Background: an aluminium tool changer arm is held on its shaft by two tapered rings. This is the outer one; it must grip the arm as the inner ring is drawn into it. Heights are above the arm's front face.

- Arm: bore 53 H8, 37 mm deep, with a 1 mm chamfer.
- Inner ring, hand tight: its taper is 50.95 mm across at height 30, under its 74 mm flange, and narrows by 4° a side to 42 mm at −34. Tightening draws it in by up to 1.8 mm.
- Eight M6 screws on a 62 mm circle pull with 5.6 kN each and reach down to height 21. Four M6 jacking screws, midway between pairs on the same circle, push the rings apart.
- Two housings stand on the arm. Their feet come within 33.2 mm of the shaft's axis and are 14 mm high with their screws; their tubes come within 42.7 mm.
- Torque to carry: 100 N m.
- Yearly quantity: 200.

The ring has to stay still on the arm while the inner ring moves, and its flange has to get past the housings. A 59 mm collar does both: it bears on the arm's face and lifts the 74 mm flange to 18 mm, 4 mm above the feet and their screws.

Below the collar, a 53 mm sleeve goes 36.5 mm into the arm, ending 0.5 mm short of the back. Its bore has the inner ring's 4° taper, from 50.5 mm at the mouth to 41.7 mm at the tip. A 1 mm slit along the whole length lets the sleeve open against the arm.

The flange is 9 mm thick, which takes the screws even after 1.8 mm of tightening. An undercut below it gives the tap room. The slit lies between a clamp screw and a jacking screw, so neither meets it.

I turn it from tempered 42CrMo4 hollow bar, drill and tap it, and slit it last, while the ring is still stiff for turning.

The part in OpenSCAD (millimetres):

```openscad
// Clamp outer ring. Its collar bears on the arm, and its sleeve opens against the bore as the inner ring is drawn in.
// Z is zero at the flange's underside, 18 above the arm's front face.

$fn = 192;

BODY_T = 37;
FACE = BODY_T / 2;
HUB_D = 53;
CLAMP_D = 74;
CLAMP_PCD = 62;
CLAMP_CHAMFER = 0.5;
COLLAR_D = 59;  // holds the flanges clear of the housings' feet
COLLAR_L = 18;
UNDERCUT_D = 55.5;  // room for the tap behind the outer flange
UNDERCUT_L = 4;
OUTER_FLANGE_T = 9;
DRAW_GAP = 3;  // hand tight; tightening takes up to 1.8 of it
OUTER_Z = FACE + COLLAR_L;
INNER_Z = OUTER_Z + OUTER_FLANGE_T + DRAW_GAP;
OUTER_SUNK = 0.5;  // the sleeves end short of the back face
INNER_SUNK = 3;
OUTER_L = OUTER_Z + FACE - OUTER_SUNK;
INNER_L = INNER_Z + FACE - INNER_SUNK;
CONE_TIP_D = 42;
CONE_ANGLE = 4;
CONE_SLOPE = 2 * tan(CONE_ANGLE);
CONE_ROOT_D = CONE_TIP_D + CONE_SLOPE * INNER_L;
OUTER_TIP_D = CONE_TIP_D - CONE_SLOPE * (INNER_SUNK - OUTER_SUNK);
OUTER_MOUTH_D = CONE_ROOT_D - CONE_SLOPE * DRAW_GAP;
CLAMP_M = 6;
CLAMP_SCREWS = 8;
SLIT_W = 1;
OUTER_SLIT = 34;  // degrees from the inner ring's slit, which lies midway between two clamp screws
eps = 0.01;

// The half section of the turned piece.
module section() {
    seat = HUB_D / 2;
    collar = COLLAR_D / 2;
    neck = UNDERCUT_D / 2;
    rim = CLAMP_D / 2;
    top = OUTER_FLANGE_T;
    c = CLAMP_CHAMFER;
    polygon([
        [OUTER_TIP_D / 2, -OUTER_L],
        [seat - c, -OUTER_L],
        [seat, c - OUTER_L],
        [seat, -COLLAR_L],
        [collar, -COLLAR_L],
        [collar, -UNDERCUT_L],
        [neck, -UNDERCUT_L],
        [neck, 0],
        [rim - c, 0],
        [rim, c],
        [rim, top],
        [OUTER_MOUTH_D / 2, top]
    ]);
}

module outer_holes() {
    for (i = [0 : CLAMP_SCREWS - 1])
        rotate([0, 0, 180 / CLAMP_SCREWS - OUTER_SLIT + 360 * i / CLAMP_SCREWS])
            translate([CLAMP_PCD / 2, 0, -eps])
                cylinder(d = CLAMP_M, h = OUTER_FLANGE_T + 2 * eps);
}

module slit() {
    translate([0, -SLIT_W / 2, -3 * INNER_L / 2])
        cube([CLAMP_D, SLIT_W, 3 * INNER_L]);
}

difference() {
    rotate_extrude() section();
    outer_holes();
    slit();
}
```
